The fixed side of a gripper hangs from a head box on one leg, which is yours. Origin: the middle of the leg's top, on the box's underside; x right, y back, z up.

The box has M6 threads at y ±28 and 4 mm dowels standing down 6 mm at y ±14, all at x 0. The anvil's holder lies against a face at x +10, from z −14 down, with two M5 screws at y ±10, z −24. It is located by two dowels, 4 × 12 mm, at y 0, z −18 and −30, half their length in each piece.

The grip pushes the holder to the right with 188 N at z −61. Gripped parts reach up to z −38 and must pass under the leg. Keep within x −12 and y ±45. The head is carried on a moving arm, in oil mist. Twelve are needed a year.

A plain block is enough: 20 × 80 × 35 mm, milled from 6061-T6 to save weight on the arm, and anodised. Its underside at z −35 leaves 3 mm over the tallest part.

At the box the grip makes 188 N × 61 mm = 11.5 N·m. Tipping over the edge, 10 mm from the screws, that pulls them with 1.15 kN together, little for two M6. They go up through the leg, with heads sunk 6.5 mm from below so that nothing hangs towards the part.

The holder's M5 threads are 13.5 mm deep in the right face; the drill stops about 4 mm short of the left one. Prying by the grip pulls these two screws with just under 0.9 kN together. The holder's dowels are pressed into this face. The holes on top are 0.03 mm oversize, so the leg slides on to the box's dowels and returns to its place after service.

CAD program (CadQuery, mm):

```python
"""Right leg. The anvil holder goes on its right face."""

import cadquery as cq

UP = (0, 0, 1)
RIGHT = (1, 0, 0)
PITCH = {3: 0.5, 4: 0.7, 5: 0.8, 6: 1, 8: 1.25, 10: 1.5}  # metric coarse
CLEARANCE = {4: 4.5, 5: 5.5, 6: 6.6}
COUNTERBORE = {5: 9.5, 6: 11}
POINT = 0.182  # height of a 140 degree drill point, in diameters
DOWEL, DOWEL_DEEP, TIGHT = 4, 6.5, 0.02  # hardened dowels 4 x 12, pressed into one side, locate the screwed joints
DOWEL_SLIP = DOWEL + 0.03  # the holes that go on to a pair of dowels
HEAD_DROP = 28
BOX_D = 80
BOX_H = 46
LEG_T, LEG_H, LEG_SCREW_Y, LEG_DOWEL_Y = 20, 35, 28, 14
HANGER_SCREW_Y = 10
TANG_Z = -98
TANG_DOWEL_Z = 6
BOX_UNDER = -HEAD_DROP - BOX_H


def turned(*outline):
    """A body of revolution about z through (diameter, z) corners."""
    return (
        cq.Workplane("XZ")
        .polyline([(d / 2, z) for d, z in outline])
        .close()
        .revolve(360, (0, 0), (0, 1))
    )


def holes(body, shape, way, *spots):
    """Sinks a hole of that shape at each spot of a face that looks along way."""
    for spot in spots:
        place = cq.Location(cq.Plane(origin=spot, normal=way))
        body = body.cut(cq.Workplane(obj=shape.val().moved(place)))
    return body


def tapped(m, depth):
    """A blind thread, with its core hole two pitches deeper."""
    core, floor = round(m - PITCH[m] + 0.01, 1), -depth - 2 * PITCH[m]
    return turned((0, 0), (m, 0), (m, -depth), (core, -depth), (core, floor), (0, floor - POINT * core))


def reamed(d, depth):
    """A blind H7 hole."""
    core, floor = round(d - 0.2, 1), -depth - 0.8
    return turned((0, 0), (d + 0.6, 0), (d, -0.3), (d, -depth), (core, -depth), (core, floor), (0, floor - POINT * core))


def leg():
    """Origin in the middle of its top."""
    body = (
        cq.Workplane("XY")
        .rect(LEG_T, BOX_D)
        .extrude(-LEG_H)
        .faces("<Z")
        .workplane(origin=(0, 0, -LEG_H))
        .pushPoints([(0, -LEG_SCREW_Y), (0, LEG_SCREW_Y)])
        .cboreHole(CLEARANCE[6], COUNTERBORE[6], 6.5)
    )
    return holes(body, reamed(DOWEL_SLIP, DOWEL_DEEP), UP, (0, -LEG_DOWEL_Y, 0), (0, LEG_DOWEL_Y, 0))


z = TANG_Z - BOX_UNDER
body = leg()
body = holes(body, tapped(5, 13.5), RIGHT, (LEG_T / 2, -HANGER_SCREW_Y, z), (LEG_T / 2, HANGER_SCREW_Y, z))
body = holes(body, reamed(DOWEL - TIGHT, DOWEL_DEEP), RIGHT, (LEG_T / 2, 0, z - TANG_DOWEL_Z), (LEG_T / 2, 0, z + TANG_DOWEL_Z))

result = body
```
